The water cannon stands on the robot's pipework through a DN100 PN16 joint. We need its seal, 100 a year plus spares, as the rental yard swaps cannons.

The lower face is a flat stainless plate with a 108.3 mm bore. The upper one is a flat stainless flange, 220 mm across, with a 76 mm bore. Eight M16 bolts on a 180 mm circle pull them together.

The joint carries fire water at up to 16 bar. The jet's recoil also tries to tilt the flange, changing direction as the cannon swings. The seal must be easy to place by hand, lying flat, before the cannon is lowered onto it.

The seal covers the whole flange: 220 mm outside, with eight 18 mm holes for the bolts. A narrow ring inside the bolt circle would seal too, but it would have to be centred by eye, and the flange could rock on it as the recoil changes direction. The full face supports the flange outside the bolts as well, and the bolts locate it.

Its bore is 108.3 mm, like the plate below, so no rubber edge stands into the water coming up the pipe.

EPDM withstands water and weather. The sheet is 2 mm thick and is squeezed to about 1.6 mm, which evens out small flaws in two flat steel faces without letting much rubber creep. Cutting from sheet needs no mould, which suits a hundred a year, and a yard can cut a spare by hand.

The model, in CadQuery:

```python
"""Flange gasket."""

import cadquery as cq

CLEAR = {3: 3.4, 4: 4.5, 5: 5.5, 6: 6.6, 8: 9, 10: 11, 12: 13.5, 16: 18}
PIPE_D = 114.3
PIPE_WALL = 3
FLANGE_D = 220
FLANGE_PCD = 180
GASKET_T = 2

thickness = GASKET_T
bore = PIPE_D - 2 * PIPE_WALL

result = (
    cq.Workplane("XY")
    .circle(FLANGE_D / 2)
    .circle(bore / 2)
    .extrude(thickness)
    .faces(">Z")
    .workplane(origin=(0, 0, thickness))
    .polarArray(FLANGE_PCD / 2, 22.5, 360, 8)
    .hole(CLEAR[16])
)
```
